Between a tower and its air-outlet head we need a visible, painted duct that also carries the head, about 6 kg. Datum: the seat's top face, on the axis.

The seat has a 172 mm opening and four M5 threads on a 93 mm radius at 45 degrees. An M5 earth stud goes at 180 degrees on the same radius. A cover surrounds the duct 47 to 51 mm up, with a 212 mm hole. The head's underside is 166 mm up, with an edge radius of about 157 mm.

Eight flat lugs, 16 mm wide, hang from the head, every 45 degrees from 0. Their outer faces are 102.6 mm from the axis, with M4 nuts 107 mm up. They are to be screwed from outside. Four hoses inside lean outwards and reach a radius of about 120 mm at the head.

850 m³/h flows upwards. Wiped daily. 150 a year.

A seamless surface is easy to wipe, and a body of revolution is cheap to make at this number, so the neck is spun from 2 mm 5052 aluminium in two stages. Holes are drilled in a jig, then it is powder coated, with the earth stud's hole and the flange round it masked, as paint would insulate the earth.

The tube is 210 mm outside. It passes the cover's hole with 1 mm all round, and its 206 mm bore would leave the brief's lugs 0.4 mm at their middle. But the lugs are flat: at 102.6 mm their edges stand 102.9 mm from the axis, and the 0.09 mm left there would be lost to the powder coat, so the head could jam. The head's designer is therefore asked to move the lugs' outer faces in by 0.6 mm, to 102 mm from the axis, before the lugs are made. This leaves their edges 0.7 mm before coating, and the 8 mm lug screws still reach right through the nuts. The model below places the nuts to suit; the neck's own shape stays the same.

At the foot a flange turns inwards to the seat's 172 mm opening. The four screws and the earth stud sit on it, hidden inside.

From 134 mm up the wall flares to 314 mm across. This clears the hoses, which would otherwise hit the tube, and brings the rim out to the head's edge with almost no gap. Eight 4.5 mm holes in the side take the lug screws, so the head can be removed from outside.

The model, in build123d:

```python
"""Neck. Here z = 0 is the floor; the brief's datum, the seat's top face, is at z = 1030."""

import math
import re
from build123d import *

HALF = 272
CHASSIS_Z = 129
CHASSIS_T = 15
FLOOR_Z = CHASSIS_Z + CHASSIS_T
SHEET, THIN, THICK = 2, 1.5, 3  # aluminium sheet
CASING_Z = 400
INSIDE = HALF - SHEET
PARTITION_Z, PARTITION_T = CASING_Z, 6
PARTITION_TOP = PARTITION_Z + PARTITION_T
DECK_TOP = 912
DECK_T = 10
DECK_Z = DECK_TOP - DECK_T
UPRIGHT = 25
UPRIGHT_X = 120
UPRIGHT_Y = INSIDE - UPRIGHT / 2
SHELF_TOP = 703
SHELF_T = 4
SHELF_HALF = INSIDE - UPRIGHT
SHELF_Z = SHELF_TOP - SHELF_T
SOCKET_HALF = 112
SOCKET_Z = 200
SERVICE_Z = 812
SERVICE_HOLES = (160, 156)
CHAMBER_X, CHAMBER_Y, CHAMBER_T, CHAMBER_H = 176, 196, 4, PARTITION_Z - FLOOR_Z
CHAMBER_POST = (CHAMBER_X - UPRIGHT / 2, CHAMBER_Y - CHAMBER_T - UPRIGHT / 2)
WALL_ROWS = (40, CHAMBER_H / 2, CHAMBER_H - 40)
STRAP_X = 267.5
WELL_Z = 320
WELL_RIM_R = 190
RING_T = 1
VALVE_Y = 104
PIN_X = 7
PIN_Z = 176
FLAP_LEAN = 30
FLAP_SWING = 25
KNUCKLE_R = 2.05
STOP_D = 8
STOP_AT = 55
PURGE_Z = 276
PURGE_T = 25
PURGE_HOLES = 50
BRIDGE_Z = 499
BRIDGE_Y = 205
BLOWER_FLANGE = 4
INSULATOR_T = 6
BASE_T = 12
LID_T = 12
BASE_Z = SHELF_TOP + INSULATOR_T
BLOCK_Z = BASE_Z + BASE_T
BLOCK_H = 193
BOLT_R = 78.5
LID_Z = BLOCK_Z + BLOCK_H
FOOT_Z = LID_Z + LID_T
FOOT_T = 10
FOOT_BOLT_R = 58
MANIFOLD_Z = FOOT_Z + 34
MANIFOLD_D = 80
MANIFOLD_H = 42
MANIFOLD_ROOF = 10
TRAY_H = 82
TRAY_POST = (-198, 229)
TRAY_TOP = SHELF_TOP + TRAY_H
PUMP_AT = (62, 182, 870)
PUMP_T = 28
RACE_R = 18
METER_X = -10
BRACKET_X = (-30, 30, 96)
SPLITTER_AT = (-62, 150)
SPLITTER_HOLES = 48
PANEL_X = -166
PANEL_HALF = 236
RAIL_Z, RAIL_Y, LANE_Z = (610, 496), ((-210, 210), (75, 210)), 553  # rails EN 60715 35 x 7.5
HOUSING = (440, 246, 85)
HOUSING_T = 1.8
HOUSING_SCREW = 9
TAPE_GAP = 2
BOARD_T, STANDOFF_L = 1.6, 10
DRIVER_HOLES = (100, 70)
DRIVER_Y = -150
SENSOR_Y = 260
SENSOR_Z = 310
SENSOR_HALF = 60
SENSOR_HOLES = (80, 36)
GLAND_Y = 232
GLAND_X = {"remote": 85, "cell": 108, "humidity": 131}
WALL = 4
COLLAR_FRONT = -160
LEDGE_Z = 997
LEDGE_SLOPE = 10
DOCK_Y = -284
HOOK_X = 80
HOOK_V = -85
KEEPER = (80, 50, 20)
KEEPER_POCKET = (52, 38, 14)
POST = (236, -225)
PILLAR_AT = 96
NECK_HOLE = 172
NECK_SCREW_R = 93
NECK_R = 105
NECK_Z = 1030
FLARE_Z = 1164
FLARE_RIM = (157, 1194)
LUG_Z = 1137
HEAD_Z = 1196
SPIDER_Z = 1342
ROD_R = 117
LECTERN_Z = 93
LECTERN_FRONT = -400
LECTERN_BACK = -290
PRINTER_Z = 929
PRINTER_HOLES = 75
BADGE_Z = 817
DISH_DEPTH = 3
HATCH_Z, HATCH_CUT = 835, (120, 130)
LOCKER_Z = 462
LOCKER_CUT = (200, 220)
WEIGHT_Y = -300
UP, DOWN, LEFT, RIGHT, FRONT, REAR = (0, 0, 1), (0, 0, -1), (-1, 0, 0), (1, 0, 0), (0, -1, 0), (0, 1, 0)
BOTH = (1, -1)
HANG = (Align.CENTER, Align.CENTER, Align.MAX)


def polar(radius, degrees):
    return radius * math.cos(math.radians(degrees)), radius * math.sin(math.radians(degrees))


def spots(points, way=UP):
    """Places whose z axis points that way."""
    return [Plane(point, z_dir=way).location for point in points]


def four(x, y, z):
    return [(a * x, b * y, z) for a in BOTH for b in BOTH]


def ring(radius, z, count, first=0):
    return [(*polar(radius, first + 360 * k / count), z) for k in range(count)]


def opposed(places):
    """These places, then the same on the other side of the machine."""
    return [Rot(0, 0, turn) * place for turn in (0, 180) for place in places]


def corners_on(plane, size, z=0):
    return [plane.location * Pos(point) for point in four(size[0] / 2, size[1] / 2, z)]


def flap_plane(swing=0):
    """About the right flap's pin: x along the pin, y up the flap, z toward its seat."""
    return Plane((PIN_X, 0, PIN_Z), REAR, (polar(1, swing - FLAP_LEAN)[0], 0, polar(1, swing - FLAP_LEAN)[1]))


LEDGE = Plane((0, COLLAR_FRONT, LEDGE_Z), RIGHT, (0, *polar(1, 90 + LEDGE_SLOPE)))
PRINTER_FACE = Plane((0, LECTERN_FRONT + DISH_DEPTH, PRINTER_Z), RIGHT, FRONT)
BADGE_FACE = Plane((0, LECTERN_FRONT + DISH_DEPTH, BADGE_Z), RIGHT, FRONT)
HATCH_FACE = Plane((0, LECTERN_BACK, HATCH_Z), LEFT, REAR)
LOCKER_FACE = Plane((0, LECTERN_BACK, LOCKER_Z), LEFT, REAR)
DRIVER_FACE = Plane((PANEL_X + SHEET - STANDOFF_L, DRIVER_Y, RAIL_Z[1]), FRONT, LEFT)
SENSOR_FACE = Plane((0, SENSOR_Y, SENSOR_Z), RIGHT, REAR)
HOUSING_FACE = Plane((PANEL_X - TAPE_GAP, 0, LANE_Z), FRONT, LEFT)
SERVICE_FACE = Plane((0, HALF + SHEET, SERVICE_Z), LEFT, REAR)
PUMP_FACE = Plane((PUMP_AT[0], PUMP_AT[1] - PUMP_T / 2, PUMP_AT[2]), RIGHT, REAR)
PURGE_FACE = Plane((0, -VALVE_Y - SHEET, PURGE_Z), RIGHT, FRONT)
DELIVERY_Z = PUMP_AT[2] + RACE_R
BRACKET_Y = PUMP_FACE.origin.Y - SHEET
METER = Plane((METER_X, PUMP_FACE.origin.Y, DELIVERY_Z), RIGHT, REAR).location
QUARTERS = [Rot(0, 0, 90 * k) for k in range(4)]
STOP_X, _, STOP_Z = flap_plane(FLAP_SWING).from_local_coords((0, STOP_AT, KNUCKLE_R - STOP_D / 2))
LUG_R = NECK_R - SHEET - 1  # the lugs are flat, so their edges have 0.7
HOOKS = [LEDGE.location * Pos(side * HOOK_X, HOOK_V) for side in BOTH]
KEEPERS = [hook * Pos(0, KEEPER_POCKET[1] / 2 - 1, -WALL) for hook in HOOKS]
EIGHTHS = [turn * Rot(0, 0, 45) for turn in QUARTERS]
STAY_Z = MANIFOLD_Z + MANIFOLD_H - MANIFOLD_ROOF / 2
FIX = {
    "Post foot screw": ("ISO10642 M8x30", spots(four(*CHAMBER_POST, CHASSIS_Z), DOWN)),
    "Post top screw": ("ISO7380 M8x20", spots(four(*CHAMBER_POST, PARTITION_TOP))),
    "Wall screw": ("ISO10642 M4x12", opposed(spots([(side * CHAMBER_POST[0], CHAMBER_Y, FLOOR_Z + z) for side in BOTH for z in WALL_ROWS], REAR))),
    "Socket plate screw": ("ISO7380 M5x12", spots([(x, 250, FLOOR_Z + SHEET) for x in (-85, 85)])),
    "Well screw": ("ISO7380 M5x8", spots(ring(WELL_RIM_R - 9, PARTITION_TOP + THIN, 8, 22.5))),
    "Valve screw": ("ISO7380 M5x12", spots(four(109, 45, WELL_Z + THIN + RING_T))),
    "Stop rod screw": ("ISO7380 M4x10", opposed(spots([(side * STOP_X, VALVE_Y + SHEET, STOP_Z) for side in BOTH], REAR))),
    "Purge fan stud": ("STUD M4x35", corners_on(PURGE_FACE, (PURGE_HOLES, PURGE_HOLES), -SHEET)),
    "Purge fan nut": ("ISO10511 M4", corners_on(PURGE_FACE, (PURGE_HOLES, PURGE_HOLES), PURGE_T)),
    "Aeration fan screw": ("ISO7380 M6x12", spots(ring(38, BRIDGE_Z + THICK, 4, 45))),
    "Bridge screw": ("ISO7380 M5x10", spots(four(40, BRIDGE_Y + 20, PARTITION_TOP + THICK))),
    "Upright screw": ("ISO4762 M6x20", spots(four(UPRIGHT_X, UPRIGHT_Y, PARTITION_Z), DOWN)),
    "Deck screw": ("ISO10642 M6x20", spots(four(UPRIGHT_X, UPRIGHT_Y, DECK_TOP))),
    "Shelf screw": ("ISO7380 M6x16", opposed(spots([(side * UPRIGHT_X, SHELF_HALF - SHELF_T, SHELF_Z - 18) for side in BOTH], FRONT))),
    "Block screw": ("ISO4762 M6x30", spots(ring(BOLT_R, SHELF_Z, 6, 30), DOWN)),
    "Lid screw": ("ISO4762 M6x25", spots(ring(BOLT_R, LID_Z + LID_T, 6, 30))),
    "Manifold screw": ("ISO4762 M5x16", spots(ring(FOOT_BOLT_R, FOOT_Z + FOOT_T, 6, 30))),
    "Stay screw": ("ISO7380 M4x8", [turn * spots([(MANIFOLD_D / 2 + SHEET, 0, STAY_Z)], RIGHT)[0] for turn in EIGHTHS]),
    "Blower screw": ("ISO4762 M4x20", spots([(x, side * 41, SHELF_Z - BLOWER_FLANGE) for x in (-28, 18) for side in BOTH], DOWN)),
    "Panel screw": ("ISO7380 M5x8", spots([(PANEL_X + 17, side * (PANEL_HALF - 10), PARTITION_TOP + SHEET) for side in BOTH])),
    "Tank screw": ("ISO7380 M4x12", spots([(TRAY_POST[0], side * TRAY_POST[1], TRAY_TOP + THIN) for side in BOTH])),
    "Tray post screw": ("ISO7380 M4x16", spots([(TRAY_POST[0], side * TRAY_POST[1], SHELF_Z - SHEET) for side in BOTH], DOWN)),
    "Housing screw": ("ISO7380 M4x8", [HOUSING_FACE.location * Pos(k * (HOUSING[0] / 2 + HOUSING_SCREW) / 3, side * (HOUSING[1] / 2 + HOUSING_SCREW), HOUSING_T) for k in (-3, -1, 1, 3) for side in BOTH]
                      + [HOUSING_FACE.location * Pos(side * (HOUSING[0] / 2 + HOUSING_SCREW), 0, HOUSING_T) for side in BOTH]),
    "Rail screw": ("ISO7380 M4x8", spots([(PANEL_X - 1, y, z) for z, ends in zip(RAIL_Z, RAIL_Y) for y in (ends[0] + 10, ends[1] - 10)], LEFT)),
    "Driver board screw": ("ISO7380 M3x8", corners_on(DRIVER_FACE, DRIVER_HOLES, BOARD_T)),
    "Sensor board screw": ("ISO7380 M3x8", corners_on(SENSOR_FACE, SENSOR_HOLES, BOARD_T)),
    "Sensor screw": ("ISO7380 M5x8", spots([(side * (SENSOR_HALF + 13), HALF, SENSOR_Z) for side in BOTH], REAR)),
    "Bracket screw": ("ISO7380 M5x8", spots([(x, BRACKET_Y - 15, DECK_Z - SHEET) for x in (BRACKET_X[0] + 14, BRACKET_X[2] - 14)], DOWN)),
    "Splitter screw": ("ISO7380 M4x10", spots([(SPLITTER_AT[0] + side * SPLITTER_HOLES / 2, SPLITTER_AT[1], DECK_Z - 4) for side in BOTH], DOWN)),
    "Meter screw": ("ISO7380 M3x8", [METER * Pos(side * 9, 11, -SHEET) * Rot(180, 0, 0) for side in BOTH]),
    "Service screw": ("ISO7380 M4x8", corners_on(SERVICE_FACE, SERVICE_HOLES, THIN)),
    "Pump screw": ("ISO4762 M4x35", [PUMP_FACE.location * Pos(x, y, PUMP_T) for x, y in ((25, -19), (-25, 25))]),
    "Pillar foot screw": ("ISO7380 M6x20", spots(four(PILLAR_AT, PILLAR_AT, DECK_Z), DOWN)),
    "Pillar top screw": ("ISO7380 M6x16", spots(four(PILLAR_AT, PILLAR_AT, NECK_Z))),
    "Neck screw": ("ISO7380 M5x8", spots(ring(NECK_SCREW_R, NECK_Z + SHEET, 4, 45))),
    "Cover screw": ("ISO7380 M5x16", spots(four(200, 150, DECK_Z), DOWN)),
    "Collar screw": ("ISO7380 M5x16", spots(four(128, 70, DECK_Z), DOWN)),
    "Keeper screw": ("ISO10642 M4x16", [keeper * Pos(side * (KEEPER[0] / 2 - 7), 0, WALL) for keeper in KEEPERS for side in BOTH]),
    "Handle washer": ("ISO7089 M12", spots([(side * POST[0], POST[1], DECK_Z) for side in BOTH], DOWN)),
    "Handle bolt": ("ISO4017 M12x35", spots([(side * POST[0], POST[1], DECK_Z - 2.5) for side in BOTH], DOWN)),
    "Casing screw": ("ISO7380 M5x12", opposed(spots([(side * UPRIGHT_X, HALF, z) for side in BOTH for z in (465, 865)], REAR))),
    "Dock screw": ("ISO7380 M5x25", spots([(side * UPRIGHT_X, DOCK_Y - 1, z) for side in BOTH for z in (520, 810)], FRONT)),
    "Rear screw": ("ISO7380 M5x16", spots([(side * UPRIGHT_X, HALF + SHEET, z) for side in BOTH for z in (520, 810)], REAR)),
    "Rear foot screw": ("ISO7380 M5x8", spots([(side * (SOCKET_HALF - 12), HALF + SHEET, SOCKET_Z) for side in BOTH], REAR)),
    "Strap screw": ("ISO7380 M5x12", opposed(spots([(STRAP_X + SHEET, side * 18, CHASSIS_Z + CHASSIS_T / 2) for side in BOTH], RIGHT))),
    "Lug screw": ("ISO7380 M4x8", [turn * spots([(NECK_R, 0, LUG_Z)], RIGHT)[0] for turn in QUARTERS + EIGHTHS]),
    "Head screw": ("ISO7380 M5x10", spots(ring(136, HEAD_Z - 2 * SHEET, 4), DOWN)),
    "Rod foot screw": ("ISO7380 M4x12", spots(ring(ROD_R, HEAD_Z - 2 * SHEET, 4, 45), DOWN)),
    "Rod top screw": ("ISO7380 M4x10", spots(ring(ROD_R, SPIDER_Z + THICK, 4, 45))),
    "Head fan screw": ("ISO7380 M4x10", spots(ring(29, SPIDER_Z + THICK, 4, 45))),
    "Hook screw": ("TAPPING 4.2x13", [hook * Pos(side * 10, 15, WALL) for hook in HOOKS for side in BOTH]),
    "Printer screw": ("ISO7380 M3x8", corners_on(PRINTER_FACE, (PRINTER_HOLES, PRINTER_HOLES), 3)),
    "Hatch screw": ("ISO7380 M3x6", [corner for face, cut in ((HATCH_FACE, HATCH_CUT), (LOCKER_FACE, LOCKER_CUT)) for corner in corners_on(face, (cut[0] + 18, cut[1] + 18), THIN)]),
    "Weight screw": ("ISO10642 M4x12", spots([(side * 70, WEIGHT_Y, LECTERN_Z) for side in BOTH], DOWN)),
    "Badge nut": ("ISO10511 M4", spots([(side * 25, BADGE_FACE.origin.Y + WALL, BADGE_Z) for side in BOTH], REAR)),
    "Earth stud": ("STUD M5x16", spots([(PANEL_X + SHEET, 195, LANE_Z)], LEFT) + spots([(PANEL_X, 205, 664)], RIGHT) + spots([(-25, 250, FLOOR_Z), (-NECK_SCREW_R, 0, NECK_Z)])
                   + opposed(spots([(141, HALF, 620)], FRONT))),
    "Rear earth stud": ("STUD M5x16", spots([(0, HALF + SHEET, 620)], FRONT)),
    "Earth screw": ("ISO7380 M5x8", spots([(25, 222, FLOOR_Z)]) + spots([(-100, -215, DECK_Z)], DOWN)),
    "Mains gland": ("GLAND M16", spots([(-85, 226, PARTITION_TOP)])),
    "Signal gland": ("GLAND M12", spots([(x, GLAND_Y, PARTITION_TOP) for x in GLAND_X.values()] + [(-152, -138, PARTITION_TOP), (-122, 218, PARTITION_TOP)])),
    "Bumper": ("FOOT 20x8", spots([(side * 100, -CHAMBER_Y, FLOOR_Z + 22) for side in BOTH], REAR)),
}
FIX["Earth nut"] = ("ISO10511 M5", [stud * Pos(0, 0, SHEET) for name in ("Earth stud", "Rear earth stud") for stud in FIX[name][1]])
FIX |= {  # pressed into the far face of the sheet that a screw reaches
    name: (standard, [place * Pos(0, 0, -grip) * Rot(180, 0, 0) for place in FIX[screw][1]]) for name, standard, screw, grip in [
        ("Valve nut", "CLINCH M5", "Valve screw", RING_T + 2 * THIN + SHEET),
        ("Service nut", "CLINCH M4", "Service screw", THIN + SHEET),
        ("Rail nut", "CLINCH M4", "Rail screw", 1 + SHEET),
        ("Sensor nut", "CLINCH M5", "Sensor screw", SHEET + THIN),
        ("Pump nut", "CLINCH M4", "Pump screw", PUMP_T + SHEET),
        ("Rear foot nut", "CLINCH M5", "Rear foot screw", 2 * SHEET),
        ("Lug nut", "CLINCH M4", "Lug screw", NECK_R - LUG_R + SHEET)]}
FIX |= {  # set into a shell or sheet under the screw
    name: (standard, [place * Pos(0, 0, -grip) for place in FIX[screw][1]]) for name, standard, screw, grip in [
        ("Cover insert", "INSERT M5x6", "Cover screw", DECK_T),
        ("Collar insert", "INSERT M5x6", "Collar screw", DECK_T),
        ("Head insert", "INSERT M5x6", "Head screw", 2 * SHEET),
        ("Printer insert", "INSERT M3x4", "Printer screw", 3),
        ("Hatch insert", "INSERT M3x4", "Hatch screw", THIN),
        ("Housing standoff", "STANDOFF M4x4", "Housing screw", HOUSING_T + TAPE_GAP + SHEET),
        ("Driver standoff", "STANDOFF M3x10", "Driver board screw", BOARD_T + STANDOFF_L),
        ("Sensor standoff", "STANDOFF M3x10", "Sensor board screw", BOARD_T + STANDOFF_L)]}
CLEARANCE = {3: 3.4, 4: 4.5, 5: 5.5, 6: 6.6, 8: 9, 12: 13.5}
CLINCH = {4: (5.4, 7.9, 2), 5: (6.4, 8.7, 2)}  # shank, body, height
STANDOFF_D = {3: 4.2, 4: 7.1}


def places(*names):
    return [place for name in names for place in FIX[name][1]]


def size(name):
    """Thread diameter, and length if it has one."""
    return [float(n) for n in re.findall(r"[\d.]+", FIX[name][0].split()[1])]


def outline(corners, plane=Plane.XY, inset=0):
    """A sketch through corners (u, v) or (u, v, radius), drawn in by inset."""
    with BuildSketch() as sketch:
        Polygon(*[corner[:2] for corner in corners], align=None)
        for corner in corners:
            if corner[2:] and corner[2]:
                fillet(sketch.vertices().sort_by_distance((*corner[:2], 0))[0], corner[2])
        if inset:
            offset(amount=-inset, kind=Kind.INTERSECTION)
    return plane * sketch.sketch


def folded(path, thickness, plane):
    """The section of a bent sheet that lies left of path; a corner's third number is its inside radius, else one thickness."""
    points = [Vector(*corner[:2]) for corner in path]
    ways = [(b - a).normalized() for a, b in zip(points, points[1:])]
    near, far = [], []
    for corner, point, before, after in zip(path, points, ways[:1] + ways, ways + ways[-1:]):
        radius, turn = corner[2] if corner[2:] else thickness, before.cross(after).Z
        other = point + Vector(UP).cross(before + after) * (thickness / (1 + before.dot(after)))
        bent = abs(turn) > 1e-6
        near.append((point.X, point.Y, bent * (radius + thickness * (turn > 0))))
        far.append((other.X, other.Y, bent * (radius + thickness * (turn < 0))))
    return outline(near + far[::-1], plane)


def holes(where, diameter, depth=12):
    """Holes from just above each place, down its z axis."""
    with Locations(*[place * Pos(0, 0, 1) for place in where]):
        Cylinder(diameter / 2, depth + 1, align=HANG, mode=Mode.SUBTRACT)


def clear_for(*names):
    for name in names:
        holes(places(name), CLEARANCE[size(name)[0]], size(name)[1])


def seat_for(*names):
    """Holes that take clinch nuts, inserts, standoffs and studs."""
    for name in names:
        kind, d = FIX[name][0].split()[0], size(name)[0]
        seats = [place * Pos(0, 0, 2 * (kind in ("STANDOFF", "STUD"))) for place in places(name)]
        holes(seats, CLINCH[d][0] if kind == "CLINCH" else STANDOFF_D[d] if kind == "STANDOFF" else {"INSERT": d + 1, "STUD": d}[kind], 6)


NECK_LINE = [(NECK_HOLE / 2, NECK_Z), (NECK_R, NECK_Z, 4), (NECK_R, FLARE_Z, 12), FLARE_RIM]

with BuildPart() as neck:
    revolve(folded(NECK_LINE, SHEET, Plane.XZ), Axis.Z)
    clear_for("Neck screw", "Lug screw")
    seat_for("Earth stud")

result = neck.part
```
